Clear side guards on a printing machine hang from a horizontal round rod. Two of these parts hold each guard to its rod.

Datum: the rod's axis.
- Rod: 9.525 mm diameter, smooth aluminium. The part slides on from the end and must then stay put, anywhere along it.
- Guard: 5 mm sheet, 0.55 kg, hanging upright. Its near face is 7 mm to one side of the axis and its top edge 9 mm below.
- Guard holes: 5 mm, two for each part, 24 mm apart along the rod and 21 mm below the axis.
- A roof lies 12.9 mm above the axis, and a lip 10.9 mm beyond it on the side away from the guard.
- The machine shakes at every stroke. The guard comes off for cleaning.
- 1,200 a year.

The guard weighs little, but shaking would walk a loose clip along the rod. A solid block with its own clamping screw is the simplest answer. I mill it from 6061-T6 and anodise it.

The block is 14 mm thick, which puts its face exactly 7 mm from the axis, against the guard. The 9.7 mm rod hole leaves 2.1 mm of wall on each side. Above the axis the block rises 8 mm, well under the roof.

It reaches 30 mm below the axis, so both M4 guard threads lie in full metal. It is 50 mm long, giving the guard a broad seat beyond its two screws.

A third M4 thread runs up from below to the rod, midway between the other two, so the holes don't meet. A long set screw in it clamps the rod and can be reached with the guard in place.

CAD program (CadQuery, mm):

```python
"""Guard clip. The rod's axis runs along Y at x = 0, z = 80; the 183 in GUARD_ROD isn't used here."""

import cadquery as cq

GUARD_ROD = (183, 80)
CLIP_L = 50
CLIP_T = 14
CLIP_SCREWS = [(-12, 59), (12, 59)]

clip = cq.Workplane("XY", origin=(0, 0, 50)).box(
    CLIP_T, CLIP_L, GUARD_ROD[1] + 8 - 50, centered=(True, True, False)
)
rod = cq.Workplane("XZ").center(0, GUARD_ROD[1]).circle(9.7 / 2).extrude(CLIP_L / 2, both=True)
screws = cq.Workplane("YZ").pushPoints(CLIP_SCREWS).circle(4 / 2).extrude(CLIP_T / 2, both=True)
set_screw = cq.Workplane("XY", origin=(0, 0, 50)).circle(4 / 2).extrude(GUARD_ROD[1] - 50)

result = clip.cut(rod).cut(screws).cut(set_screw)
```
